Background: the hub of a drone's folding propeller has two 3 mm plates with the blade grips between them. This part fills the middle. Its datum is the top of the lower plate.

- It keeps the plates exactly 11 mm apart, so that the blade grips turn with steady friction.
- The motor shaft's pilot, 11.95 mm wide, comes up through the lower plate and ends at 4 mm. The core is centred on it.
- The upper plate has a 12 mm bore and must be centred by the core.
- Four M4 screws on a 23 mm circle pass through everything into the motor.
- Lift of 147 N and torque of 5.5 N m go through it at 4,400 rpm.
- Needed: 18,000 a year, light and in balance.

Everything here is round and must be concentric, so the core is turned from 6061-T6 bar and then drilled in a jig.

The body is a 32 mm disc, 11 mm high. That surrounds the screws, whose 4.5 mm holes end 13.75 mm from the axis, and gives the plates a broad seat. The screws clamp the stack, so friction carries the torque: 5.5 N m at 11.5 mm is 480 N, or 120 N at each screw.

Below, a 12.1 mm recess fits over the shaft's pilot. It is 8 mm deep, so the shaft can't touch bottom and lift the core off its plate. Above, an 11.9 mm spigot centres the upper plate and ends in a tapered tip 5 mm above it.

Four 6.5 mm holes between the screws go through the disc. They take out about 4 g, and their even spacing keeps the balance.

The model, in CadQuery:

```python
"""Hub core. Spaces the hub plates and centres the upper one."""

import cadquery as cq

M4_FREE = 4.5
BEARING_BORE = 12
PLATE_T = 3
HUB_SCREW_R = 11.5
WASHER_T = 1
TANG_T = 9
HUB_GAP = TANG_T + 2 * WASHER_T
DOME_H = 5

HUB_CORE_D, HUB_CORE_RECESS, HUB_POCKET_D = 32, 8, 6.5
HUB_POCKET_R = 11
HUB_CORE_PROFILE = [(HUB_CORE_D, 0), (HUB_CORE_D, HUB_GAP), (BEARING_BORE - 0.1, HUB_GAP), (BEARING_BORE - 0.1, HUB_GAP + PLATE_T + DOME_H - 2),
                    (BEARING_BORE - 5, HUB_GAP + PLATE_T + DOME_H)]

core = (
    cq.Workplane("XZ")
    .polyline([(0, 0), *[(d / 2, z) for d, z in HUB_CORE_PROFILE], (0, HUB_CORE_PROFILE[-1][1])])
    .close()
    .revolve(360, (0, 0, 0), (0, 1, 0))
)
recess = cq.Workplane("XY").circle((BEARING_BORE + 0.1) / 2).extrude(HUB_CORE_RECESS)
pockets = cq.Workplane("XY").polarArray(HUB_POCKET_R, 0, 360, 4).circle(HUB_POCKET_D / 2).extrude(HUB_GAP)
screw_holes = cq.Workplane("XY").polarArray(HUB_SCREW_R, 45, 360, 4).circle(M4_FREE / 2).extrude(HUB_GAP)

result = core.cut(recess).cut(pockets).cut(screw_holes)
```
